The battery of our delivery robot is held in by a removable steel retainer. Its lower edge hooks into the battery's cradle; its upper lip needs something fixed to be screwed to. That is your part, and it hangs from the deck.

Measure from the deck's underside and from the back face of the lip, which stands upright. The lip has two 4.5 mm holes, 24 mm apart and 35 mm down. The deck has two M4 threads, also 24 mm apart, 16 mm behind the lip. Room: 48 mm down and 55 mm back.

A bump against a doorstop, taken as 3 g on the 5.2 kg pack, pulls the lip forward with half its force, 77 N. The technician works through a hatch in front and can't reach behind the lip. 2,000 a year.

No hand can get behind the lip, so the part must bring its own threads. An angle of 2 mm DC01 sheet with two pressed-in M4 nuts does that, and the technician needs only a screwdriver from the front. The 5.4 mm holes for the nuts are 24 mm apart and 35 mm below the deck.

The angle is 44 mm wide. Its level leg runs 25 mm back under the deck, with two 4.5 mm holes for the M4 screws. The upright leg reaches 43 mm down, inside the 48 mm available.

The bending is worst where the bend meets the level leg. A forward pull of 77 N acts 34 mm below the middle of that leg's sheet: 2,620 N mm over 29.3 mm³ is 89 MPa, below the 140 MPa or so at which the softest DC01 yields. Laser cutting and one bend need no tool of their own. Zinc plating protects it.

The model, in FreeCAD:

```python
"""Retainer stay. Hangs under the deck; the retainer's screws face the front hatch.

Drawn where it sits in the robot: z = 0 is the floor and -y is forward.
The deck's underside lies at z = 281, the back face of the retainer's lip at y = -130.
"""

import math
import FreeCAD as App
import Part
from FreeCAD import Vector

THICK = 4
SHEET = 2
DECK_TOP = 285
DECK_Z = DECK_TOP - THICK
BATTERY = (150, 220, 118)
BATTERY_Y = -46
BATTERY_FRONT = BATTERY_Y - BATTERY[1] / 2
STAY_Y = BATTERY_FRONT + 26
STAY_X = 22
STAY_Z = 246
CLEAR = {3: 3.4, 4: 4.5, 5: 5.5, 6: 6.6}
CLINCH = {3: 4.2, 4: 5.4}
X, Y, Z = Vector(1, 0, 0), Vector(0, 1, 0), Vector(0, 0, 1)
SIDES = (1, -1)


def both(*points):
    """The points and their mirror images across the robot's middle."""
    return [(s * p[0], *p[1:]) for s in SIDES for p in points]


RETAINER_SCREWS = both((12, STAY_Z))
STAY_SCREWS = both((12, STAY_Y + 16))


def folded(back, front, top, bottom, thickness):
    """The section of a sheet folded down at the front, with an inside radius of one thickness."""
    inner, outer = thickness, 2 * thickness
    cy, cz = front + outer, top - outer
    c = math.sqrt(0.5)

    def at(y, z):
        return Vector(-STAY_X, y, z)

    edges = [
        Part.LineSegment(at(back, top), at(cy, top)),
        Part.Arc(at(cy, top), at(cy - outer * c, cz + outer * c), at(front, cz)),
        Part.LineSegment(at(front, cz), at(front, bottom)),
        Part.LineSegment(at(front, bottom), at(front + thickness, bottom)),
        Part.LineSegment(at(front + thickness, bottom), at(front + thickness, cz)),
        Part.Arc(at(front + thickness, cz), at(cy - inner * c, cz + inner * c), at(cy, top - thickness)),
        Part.LineSegment(at(cy, top - thickness), at(back, top - thickness)),
        Part.LineSegment(at(back, top - thickness), at(back, top)),
    ]
    return Part.Face(Part.Wire([e.toShape() for e in edges]))


def holes(points, d, z, depth=6):
    return [Part.makeCylinder(d / 2, 2 * depth, Vector(p[0], p[1], z - depth), Z) for p in points]


def holes_y(points, d, y, depth=6):
    return [Part.makeCylinder(d / 2, 2 * depth, Vector(p[0], y - depth, p[1]), Y) for p in points]


y, z = STAY_Y + SHEET / 2, DECK_Z - SHEET / 2
part = folded(y + 24, STAY_Y, DECK_Z, STAY_Z - 8, SHEET).extrude(X * (2 * STAY_X))
part = part.cut(holes(STAY_SCREWS, CLEAR[4], z, 2) + holes_y(RETAINER_SCREWS, CLINCH[4], y, 2))

result = part
Part.show(result)
```
